- Front half of a toy robot's hollow right arm, which ends in a two-fingered claw and is posed by hand.
- Datum: centre of the shoulder ball. The rear half meets it on the upright plane through the shoulder's axis.
- Rear half: screw tubes at (outward, up) 6, 12; 3, -42; 8, -74. Each has its seat 8 mm ahead of the plane, in a 6.35 socket 1.5 deep.
- Shoulder spigot: 20 mm shaft entering 30 inboard, a 25 mm flange just inside, another from 13 to 11 inboard, and a 17 mm square from 11 to 2.5 inboard that must turn with the arm.
- Outer cap: 38 mm neck, with a groove from 23.7 to 26.5 outboard.
- Torso: socket of 36.5 radius round the ball; below it, the torso's side is 18 inboard.
- Swing 30 degrees back to 120 forward, against 0.2 N m of friction. The stops act on the spigot, and must bear 40 N at the claw.
- White, no paint; toy drop tests.
- 20,000 yearly.

Closing the arm round its spigot and cap traps both, so three screws hold everything and this half shows none of them. It is white ABS with 2.2 mm walls.

The ball has a 35.5 mm radius and so turns with 1 mm of clearance. The forearm is 37 mm wide and, in this half, about 22 deep. Its inner side lies 15.5 mm inboard, 2.5 short of the torso.

Two ribs of 1.0 mm, at 10 and 4.5 mm inboard, have notches 17.1 mm wide. With the rear half's they grip the spigot's square. They carry the 0.2 N m of friction and, at a stop, the claw's 40 N at 123 mm, which is 4.9 N m. Spread over half of each face of the square, that presses on the ribs' edges with about 22 MPa; ABS yields at about 40. The ribs also run down from the ball into the forearm and tie the two together.

Three 6.2 mm bosses end 8 mm ahead of the joint and enter the sockets, which line up the halves. A web crosses the forearm at each of the lower two. The claw is a 5 mm slot with its root 88 mm below the shoulder. It runs through from the joint, so it needs no slide in the mould.

The white front has no paint to cover sink marks, and a rib of about 1.3 mm is the most that a 2.2 mm wall hides. So the ribs and webs start at 1.0 mm with 0.25 degrees of draft, and reach 1.3 at the ball's wall and 1.1 at the forearm's. From 1.3 mm with 0.6 degrees they would reach 2.0 and 1.5, and the bosses' own walls 2.1 to 2.4.

The bosses have the same small draft, but their walls still reach 2.0 to 2.1. The arm's wall is therefore thinned to 1.5 mm under their pilots and in a ring round their feet. The largest ball that fits into the plastic there is 1.5 + 2.1² / (4 x 1.5) = 2.2 mm across, no more than the plain wall; without the thinning it would be 2.7. So small a draft needs a mould that is polished along the draw at the ribs and bosses.

The part in build123d (millimetres):

```python
"""Right arm front. Y is up, and Z forward from the joint. X is outward until the last line mirrors the part, and then inward."""

import math
from functools import cache
from build123d import *

WALL = 2.2
RIB = 1.0
RIB_DRAFT = 0.6  # degrees, where no other draft is given
SINK_DRAFT = 0.25  # degrees, on ribs, webs, bosses and pilots, so that the white front doesn't sink
PLAY = 0.15
FAR, BOSS_REACH = 150, 40  # beyond any wall
PILOT = 2.4
CLEAR = 3.2
BOSS = 6.2
BOSS_SKIN, BOSS_RECESS = 1.5, 9.2  # thickness and width of the thinned wall at each boss's foot
WELL = 6.4
TUBE = 9.6
SEAT = 2.0
SHOULDER_R = 35.5
SHOULDER_FLAT = 30  # the ball's hidden side
CAP_BASE = 26.5
CAP_NECK = 38
FOREARM = [(-10, 3, 18.5), (-28, 3, 18.5), (-46, 3, 18.5), (-64, 3.1, 18.5), (-80, 3.5, 18.2), (-93, 4.1, 17.7)]  # height, middle, half width
HAND = (-97, 4.3, 17.6, 26.5)  # its rounded end: height, middle, half width, length
FOREARM_DEPTH = 1.2  # times its width
CLAW_X, CLAW_W, CLAW_ROOT = -1.5, 5, -88
THUMB_X, THUMB_TIP, THUMB_ROUND = -8, -112.5, (11, 22)
ARM_SCREWS, ARM_MEET, ARM_SOCKET = [(6, 12), (3, -42), (8, -74)], 8, 1.5
SPIGOT_D = 20
SPIGOT_SQUARE = 17
KEY_RIBS = (-10, -4.5)  # the ribs in the arm that take the square


def slope(degrees):
    return math.tan(math.radians(degrees))


def Post(d, z0, z1, draft=RIB_DRAFT, mode=Mode.ADD):
    """A boss, pin or hole along Z: d across at z0, and wider by the draft toward z1."""
    high, plane = abs(z1 - z0), Plane((0, 0, z0), x_dir=(1, 0, 0), z_dir=(0, 0, z1 - z0))
    return BasePartObject(Solid.make_cone(d / 2, d / 2 + high * slope(draft), high, plane) if draft else Solid.make_cylinder(d / 2, high, plane), mode=mode)


def Slab(w, h, z0, z1, corner=0, draft=RIB_DRAFT, mode=Mode.ADD):
    """A rib, pad or pocket along Z: w x h with round corners at z0, and larger by the draft toward z1."""
    ends = []
    for z, more in ((z0, 0), (z1, abs(z1 - z0) * slope(draft))):
        face = Face.make_rect(w + 2 * more, h + 2 * more, Plane.XY.offset(z))
        ends.append((face.fillet_2d(corner + more, face.vertices()) if corner else face).outer_wire())
    return BasePartObject(Solid.make_loft(ends, ruled=True), mode=mode)


def screw_bosses(places, end, inside, boss=BOSS, pilot=PILOT, root=None):
    """Bosses that stand from a shell's wall down to z = end, their pilots cored to the wall."""
    root = end + BOSS_REACH if root is None else root
    with BuildPart() as bosses:
        with Locations(*places):
            Post(boss, end, root, SINK_DRAFT)
            Post(pilot, end, root, -SINK_DRAFT, mode=Mode.SUBTRACT)
        if inside:
            add(inside, mode=Mode.INTERSECT)
    return bosses.part


def screw_tubes(places, end, inside, tube=TUBE):
    """Tubes that stand from a shell's wall down to z = end; screw_wells hollows them."""
    with BuildPart() as tubes:
        with Locations(*places):
            Post(tube, end, FAR)
        add(inside, mode=Mode.INTERSECT)
    return tubes.part


def screw_wells(places, end, well=WELL, clear=CLEAR):
    with BuildPart() as wells:
        with Locations(*places):
            Post(well, end + SEAT, FAR)
            Post(clear, end - 1, end + SEAT + 1, 0)
    return wells.part


def spheroid(across, r):
    """Half-axis across along X, and radius r about it."""
    with BuildPart() as body:
        with BuildSketch(Plane.XZ):
            Ellipse(across, r)
            split(bisect_by=Plane.XZ, keep=Keep.TOP)
        revolve(axis=Axis.X)
    return body.part


@cache
def arm_body(inset):
    palm, middle, wide, long = HAND
    rows = [(y, x, half - inset, half * FOREARM_DEPTH - inset) for y, x, half in FOREARM]
    for turn in map(math.radians, (20, 38, 54, 68, 79, 86)):
        full = math.cos(turn) ** 0.85
        rows.append((palm - (long - inset) * math.sin(turn), middle + math.sin(turn), (wide - inset) * full, (wide * FOREARM_DEPTH - inset) * full))
    forearm = Solid.make_loft([Wire([Edge.make_ellipse(deep, half, Plane((x, y, 0), x_dir=(0, 0, -1), z_dir=(0, 1, 0)))]) for y, x, half, deep in rows])
    across, r = THUMB_ROUND
    with BuildPart() as past_thumb:
        with Locations((CLAW_X, THUMB_TIP + r)):
            Box(40, 50, 80, align=(Align.MAX, Align.MAX, Align.CENTER))
        with Locations((THUMB_X, THUMB_TIP + r)):
            add(spheroid(across - inset, r - inset), mode=Mode.SUBTRACT)
    with BuildPart() as arm:
        with Locations(Rot(0, 90, 0)):
            Sphere(SHOULDER_R - inset)
        with Locations(((CAP_BASE - PLAY - SHOULDER_FLAT) / 2, 0)):
            Slab(CAP_BASE - PLAY + SHOULDER_FLAT - 2 * inset + 20 * slope(RIB_DRAFT), 100, -10, 50, draft=-RIB_DRAFT, mode=Mode.INTERSECT)
        add(forearm)
        with Locations((CLAW_X, CLAW_ROOT - 30)):
            Slab(CLAW_W + 2 * inset, 60 + 2 * inset, -5, 40, CLAW_W / 2 - 0.2 + inset, mode=Mode.SUBTRACT)
        add(past_thumb.part, mode=Mode.SUBTRACT)
    return arm.part


@cache
def arm_half(screwed):
    """The rear half, with the screws' wells, or the front half, with their bosses."""
    along_x = Plane.YZ
    with BuildPart() as half:
        add(arm_body(0))
        add(arm_body(WALL), mode=Mode.SUBTRACT)
        split(bisect_by=Plane.XY)
        if not screwed:
            with BuildPart(mode=Mode.SUBTRACT):  # thins the wall under each boss's pilot and round its foot
                with Locations(*ARM_SCREWS):
                    Post(BOSS_RECESS, ARM_MEET, ARM_MEET + BOSS_REACH, -SINK_DRAFT)
                add(arm_body(BOSS_SKIN), mode=Mode.INTERSECT)
        with BuildPart():  # the ribs that key the spigot, and tie the ball to the forearm
            with Locations(*[(x, 0) for x in KEY_RIBS]):
                Slab(RIB, 92, 0, 40, draft=SINK_DRAFT)
            Slab(2 * SHOULDER_R, SPIGOT_SQUARE + 0.1, SPIGOT_SQUARE / 2 + 0.05, -1, mode=Mode.SUBTRACT)
            add(arm_body(WALL / 2), mode=Mode.INTERSECT)
        with BuildPart():  # a web across the forearm at each of its screws
            with Locations(*ARM_SCREWS[1:]):
                Slab(60, RIB, 0 if screwed else ARM_MEET + ARM_SOCKET + 0.5, 40, draft=SINK_DRAFT)
                Post(BOSS - 1, 0, 40, 0, mode=Mode.SUBTRACT)
            add(arm_body(WALL / 2), mode=Mode.INTERSECT)
        with Locations(along_x):
            Post(SPIGOT_D + 0.1, -SHOULDER_R, -SHOULDER_FLAT + 4, 0, mode=Mode.SUBTRACT)
            Post(CAP_NECK + 2 * PLAY, CAP_BASE - 4, SHOULDER_R, 0, mode=Mode.SUBTRACT)
        if screwed:
            add(screw_tubes(ARM_SCREWS, -ARM_MEET - ARM_SOCKET, arm_body(WALL / 2)))
            add(screw_wells(ARM_SCREWS, -ARM_MEET), mode=Mode.SUBTRACT)
            with Locations(*ARM_SCREWS):  # sockets that centre the other half's bosses
                Post(BOSS + PLAY, -ARM_MEET, -ARM_MEET - ARM_SOCKET, 10, mode=Mode.SUBTRACT)
        else:
            add(screw_bosses(ARM_SCREWS, ARM_MEET, arm_body(WALL / 2)))
    return half.part


result = mirror(arm_half(False), Plane.YZ)
```
